Please design the front upper cover of a disinfection robot, 300 a year. Datum: floor under the lamp column, nose toward -y, sizes in mm.

It covers the electronics from z 218, below which scanners look out, up to the column. There it surrounds a 200 reflector and eight seals on a 260 circle. The seals are 32.3 across, with 42 lips that press up at z 646.6. A foam ring, 215 across and 5.5 high, stands at z 642 round the column's foot. For repairs the cover slides up the reflector.

It rests on the deck at z 350, whose front edge is a 272 radius about y -173. A scanner, 94 round with its top at z 319, hangs at (218, -402). A rear cover, 274 to each side at z 218, tucks inside.

It carries a 200 x 135 x 7 tablet on a 22 dock at (0, -260), and 22 panel switches at (±140, -294) and (0, -362). Stay within 300 of the centreline and 480 ahead. People press the switches and wipe it with disinfectant; the lamps shine on its top.

A cover this large, at 300 a year, suits vacuum forming: one sheet of ABS, then painted. The wall is drawn an even 4 mm, which forming can't give: the tool stretches about 0.6 m2 of sheet in the frame to 1.4 m2, so a 4 mm sheet would keep only 1.7 mm on average. Order 6 mm sheet. It averages 2.6 mm, and stays thickest on the crown, which meets the tool first. The sides have 3 degrees of draft, and the top is crowned and meets them in an 11 mm round.

The nose is round in plan, so it would miss the scanner. A local hood at that corner rises to 344 mm and leaves 21 mm over the scanner.

The tablet's recess is 201 x 136 mm at its floor. Its walls lean 38 degrees, which releases the tool and centres the tablet. A notch at one end lets a finger in.

A cone rises to the collar at 650 mm. Its 206 mm hole leaves 3 mm round the reflector, which the foam ring shuts from below, squeezed to 4 mm. Eight 36 mm holes pass the seals and leave a 3 mm ring for each lip to press on.

The router cuts these openings and the swept edge where the rear cover shows. The 22.5 mm switch holes are drilled in a jig.

The wall passes 4 mm outside the deck's front edge, so it can't rest there by itself. Four ABS blocks with M5 inserts, made apart, are bonded inside it: two at the nose and one at each side. They stand on the deck, and M5 screws hold them from below.

The part in CadQuery (millimetres):

```python
"""Shell."""

from math import cos, hypot, radians, sin, sqrt, tan
import cadquery as cq

HALF_LENGTH = 465
WALL, DRAFT = 4, 3  # all covers are vacuum formed over raised tools
RIM_Z = 218  # lower rim of this shell and of the rear cover, the enclosure
SIDE_TAPER = 2.5  # the sides close in toward the rear
SHELL_X = 280
SHELL_FRONT, SHELL_REAR, CREASE_R = -460, 325, 11  # both ends are round, and run into the sides
NOSE_R, SHELL_REAR_R = ((SHELL_X * cos(radians(SIDE_TAPER)) - y * sin(radians(SIDE_TAPER))) / (1 - s * sin(radians(SIDE_TAPER))) for s, y in ((-1, SHELL_FRONT), (1, SHELL_REAR)))
DOME_Y, DOME_Z, DOME_TILT, DOME_LONG_R, DOME_CROSS_R = -80, 594, 11, 4500, 1500
HOOD_X, HOOD_Z, HOOD_R, HOOD_EDGE_R = 276, 344, 24, 9
HOLLOW_R, BRIM_R = 6, 9  # inside corners of the formings, and the brims of their recesses
ENCLOSURE_Z = 574
SWEEP = [(-22, RIM_Z, 0), (-149, 490, 55), (45, 542, 120), (92, ENCLOSURE_Z + 2, 40)]  # the shell's swept edge: y, z, radius
COLLAR_Z, COLLAR_R, COLLAR_SLOPE, COLLAR_EDGE_R, COLLAR_HOLE, COLLAR_LAMP_HOLE = 650, 160, 16, 10, 206, 36  # it slides up the reflector, and its small holes clear the lamps' quartz sleeves
CONSOLE_Y, CONSOLE_Z, CONSOLE_TILT = -260, 542, 15.5  # floor of the tablet's recess
RECESS, RECESS_LEAN, NOTCH_Y, NOTCH_W = (201, 136), 38, 13, 58  # its leaning walls centre the tablet over its dock
TABLET = (200, 135, 7)
BUTTON_X, BUTTON_Y, STOP_Y, BUTTON_HOLE = 140, -294, -362, 22.5  # holes to IEC 60947-5-1
LAMPS = 8
LAMP_R = 130


def slope(degrees):
    return tan(radians(degrees))


def rounded(corners):
    """A closed outline through corners (u, v) or (u, v, radius)."""
    face = cq.Face.makeFromWires(cq.Wire.makePolygon([cq.Vector(c[0], c[1], 0) for c in corners], close=True))
    for u, v, *radius in corners:
        if radius and radius[0]:
            corner = min(face.Vertices(), key=lambda p: hypot(p.X - u, p.Y - v))
            face = face.fillet2D(radius[0], [corner])
    return face.outerWire()


def level(outline, z):
    """A workplane with an outline laid at a height, ready to extrude upward."""
    return cq.Workplane("XY").add(outline.moved(cq.Location((0, 0, z)))).toPending()


def meeting_edges(body, *solids):
    """The edges of a body along which the surfaces of the solids cross."""
    skins = [cq.Compound.makeCompound(solid.Faces()) for solid in solids]

    def crossing(edge):
        middle = cq.Vertex.makeVertex(*edge.positionAt(0.5).toTuple())
        return all(middle.distance(skin) < 0.01 for skin in skins)

    return body.edges().filter(crossing)


def drafted(plan, z0, z1, edge_r, inset):
    """A drafted block with a rounded top edge. plan is its outline at z0; it runs on 20 lower, as trimming stock."""
    block = level(plan, z0 - 20).offset2D(20 * slope(DRAFT) - inset).extrude(z1 - inset - z0 + 20, taper=DRAFT)
    if edge_r:
        block = block.faces(">Z").edges().fillet(edge_r - inset)
    return block.val()


DOME = cq.Location((0, DOME_Y, DOME_Z), (DOME_TILT, 0, 0))
CONSOLE = cq.Location((0, CONSOLE_Y, CONSOLE_Z), (CONSOLE_TILT, 0, 0))


def dome(inset):
    """All that lies under the shell's crowned top."""
    reach = 400
    sag = DOME_CROSS_R - sqrt((DOME_CROSS_R - inset) ** 2 - reach ** 2)
    crown = (
        cq.Workplane("XZ")
        .bezier([(-reach, -sag), (0, sag - 2 * inset), (reach, -sag)])
        .lineTo(reach, -600)
        .lineTo(-reach, -600)
        .close()
        .revolve(28, (0, -DOME_LONG_R, 0), (1, -DOME_LONG_R, 0))
        .rotate((0, 0, -DOME_LONG_R), (1, 0, -DOME_LONG_R), -14)
    )
    return crown.val().moved(DOME)


def on_dome(x, y):
    """The place of a control on the shell's top, z along the surface's normal."""
    crown = dome(0)
    inside = cq.Edge.makeLine(cq.Vector(x, y, 0), cq.Vector(x, y, 1000)).intersect(crown)
    point = max((v.Center() for v in inside.Vertices()), key=lambda p: p.z)
    normal = cq.Workplane(obj=crown).faces(">Z").val().normalAt(point)
    return cq.Plane(origin=point, xDir=cq.Vector(0, 1, 0).cross(normal), normal=normal)


def collar(inset):
    foot, lean = 470, inset / cos(radians(COLLAR_SLOPE))
    return (
        cq.Workplane("YZ")
        .polyline([
            (0, foot),
            (COLLAR_R + (COLLAR_Z - foot) * slope(COLLAR_SLOPE) - lean, foot),
            (COLLAR_R + inset * slope(COLLAR_SLOPE) - lean, COLLAR_Z - inset),
            (0, COLLAR_Z - inset),
        ])
        .close()
        .revolve(360, (0, 0, 0), (0, 1, 0))
        .edges(">Z")
        .fillet(COLLAR_EDGE_R - inset)
        .val()
    )


def tablet_recess(inset):
    """The tablet's bed with its finger notch."""
    depth, lean, play = 18, RECESS_LEAN, (RECESS[0] - TABLET[0]) / 2
    x, y = TABLET[0] / 2, TABLET[1] / 2
    floor = rounded([(-x, -y, 11), (x, -y, 11), (x, NOTCH_Y - NOTCH_W / 2, 26), (x + NOTCH_W * 0.7, NOTCH_Y, 16), (x, NOTCH_Y + NOTCH_W / 2, 26), (x, y, 11), (-x, y, 11)])
    recess = (
        level(floor, -inset)
        .offset2D(play + inset * slope(45 - lean / 2))
        .extrude(depth + inset, taper=-lean)
        .faces("<Z")
        .edges()
        .fillet(HOLLOW_R + inset)
    )
    return recess.val().moved(CONSOLE)


def shell_body(inset):
    """The white shell as a solid: its outside at inset 0, the room in it at inset WALL."""
    c, s = cos(radians(SIDE_TAPER)), sin(radians(SIDE_TAPER))
    nose_y = SHELL_FRONT + NOSE_R + NOSE_R * s
    tail_y = SHELL_REAR - SHELL_REAR_R + SHELL_REAR_R * s
    plan = (
        cq.Workplane("XY")
        .moveTo(-NOSE_R * c, nose_y)
        .threePointArc((0, SHELL_FRONT), (NOSE_R * c, nose_y))
        .lineTo(SHELL_REAR_R * c, tail_y)
        .threePointArc((0, SHELL_REAR), (-SHELL_REAR_R * c, tail_y))
        .close()
        .val()
    )
    hood_plan = rounded([(-120, 35 - HALF_LENGTH, 20), (-10, -HALF_LENGTH, 200), (HOOD_X, -HALF_LENGTH, HOOD_R), (HOOD_X, -200, 20), (-120, -200, 20)])
    walls, hood = drafted(plan, RIM_Z, 700, 0, inset), drafted(hood_plan, RIM_Z, HOOD_Z, HOOD_EDGE_R, inset)
    crown, neck, recess = dome(inset), collar(inset), tablet_recess(inset)

    body = cq.Workplane(obj=walls).intersect(cq.Workplane(obj=crown))
    body = body.faces(">Z").edges().fillet(CREASE_R - inset)
    body = meeting_edges(body.union(cq.Workplane(obj=neck)), body.val(), neck).fillet(4 + inset)
    body = meeting_edges(body.union(cq.Workplane(obj=hood)), body.val(), hood).fillet(HOLLOW_R + inset)
    body = meeting_edges(body.cut(cq.Workplane(obj=recess)), body.val(), recess).fillet(BRIM_R - inset)
    return body


def sweep_opening():
    """What is trimmed from the shell's sides and rear, seen from the side."""
    (y0, z0, _), (y1, z1, _) = SWEEP[:2]
    return rounded([(y0 - (y1 - y0) / 4, z0 - (z1 - z0) / 4), *SWEEP[1:], (400, SWEEP[-1][1]), (400, z0 - (z1 - z0) / 4)])


CONTROLS = [on_dome(-BUTTON_X, BUTTON_Y), on_dome(BUTTON_X, BUTTON_Y), on_dome(0, STOP_Y)]


def make_shell():
    outside, room, opening = shell_body(0), shell_body(WALL), sweep_opening()
    stock = cq.Workplane("XY").workplane(offset=RIM_Z - 50).rect(1200, 1200).extrude(50)
    sides = (
        cq.Workplane("YZ")
        .add(opening.moved(cq.Location(cq.Plane.named("YZ"))))
        .toPending()
        .extrude(400, both=True)
    )
    collar_holes = (
        cq.Workplane("XY", origin=(0, 0, COLLAR_Z))
        .circle(COLLAR_HOLE / 2)
        .polarArray(LAMP_R, 0, 360, LAMPS)
        .circle(COLLAR_LAMP_HOLE / 2)
        .extrude(6, both=True)
    )
    shell = outside.cut(room).cut(stock).cut(sides).cut(collar_holes)
    for place in [*CONTROLS, cq.Plane(CONSOLE)]:
        shell = shell.cut(cq.Workplane(place).circle(BUTTON_HOLE / 2).extrude(5, both=True))
    return shell


result = make_shell()
```
